A tilting lever has to stop at an adjustable angle, both ways. Each stop is an M8 × 40 hexagon screw with a thin locknut, and I need the piece that holds the screw. There is one above the tilt axis and one below, so 120 a year.

The piece stands out from the inner face of an upright steel plate that ends 50 mm behind the tilt axis. The screw runs vertically, 42 mm behind the axis and 27 mm out from the plate's face. Its tip meets the lever about 20 mm from the axis's level, and its head is 40 mm further away. The moving lever needs 21 mm clear above and below that level. A guard disc turns 42.5 mm out from the plate's face. The drive's M8 cap screws have their heads on that face too, 13 mm across and 8 mm high. The two nearest stand 24.7 mm behind the axis, one 24.7 mm above its level and one as far below.

The drive can push with 153 N·m at 8 bar, and the load and a hand on the tool add up to 100 N·m. Indoor use.

Drive, load and hand together make 253 N·m. At 42 mm that puts 6.0 kN on the screw, and the screw stands 27 mm off the plate. That bends the lug's root with 163 N·m, so the section should be deep along the screw: 20 mm deep and 16 mm wide gives 1,067 mm³ and 153 MPa. That is under half the yield of S355, which leaves room for the weld.

The 20 mm depth is also the thread's length, two and a half diameters, so the screw is steady in it. The 16 mm width just carries the locknut, 15 mm over its corners, and reaches exactly to the plate's edge.

At 38 mm long, the lug goes 11 mm past the screw's axis and stops 4.5 mm short of the guard disc. It is a block sawn from flat bar, with one tapped hole and two bevels at its root, and welded to the plate.

There is no room for a fillet weld. One side is flush with the plate's edge, and with the lug's middle 36 mm from the axis's level, its corner toward the axis is only 2.8 mm from the head of a drive screw. A 5 mm fillet there would keep that head off its seat. So the root has a 7 mm × 45° bevel on the upper and the lower edge, welded full and flush. The 6 mm between the bevels stays unwelded. Even if the weld also misses the last 2 mm of each bevel, 933 mm³ remain, and 175 MPa is still just under half the yield.

CAD program (CadQuery, mm):

```python
"""Stop lug. The origin is the middle of the welded face, 42 mm behind the tilt axis and 36 mm above or below it.
z points out from the plate, and y runs along the screw."""

import cadquery as cq

STEM_W = 60
LUG_L = 38
LUG_W = 16
LUG_T = 20
LUG_BEVEL = 7
TILT_STOP_X = -3


def make_stop_lug():
    """Its root is bevelled above and below for a weld that is filled flush, as a drive screw's head leaves no room for a fillet."""
    return (
        cq.Workplane("XY")
        .box(LUG_W, LUG_T, LUG_L, centered=(True, True, False))
        .faces("<Z")
        .edges("|X")
        .chamfer(LUG_BEVEL)
        .faces("<Y")
        .workplane(origin=(0, 0, TILT_STOP_X + STEM_W / 2))
        .hole(8)
    )


result = make_stop_lug()
```
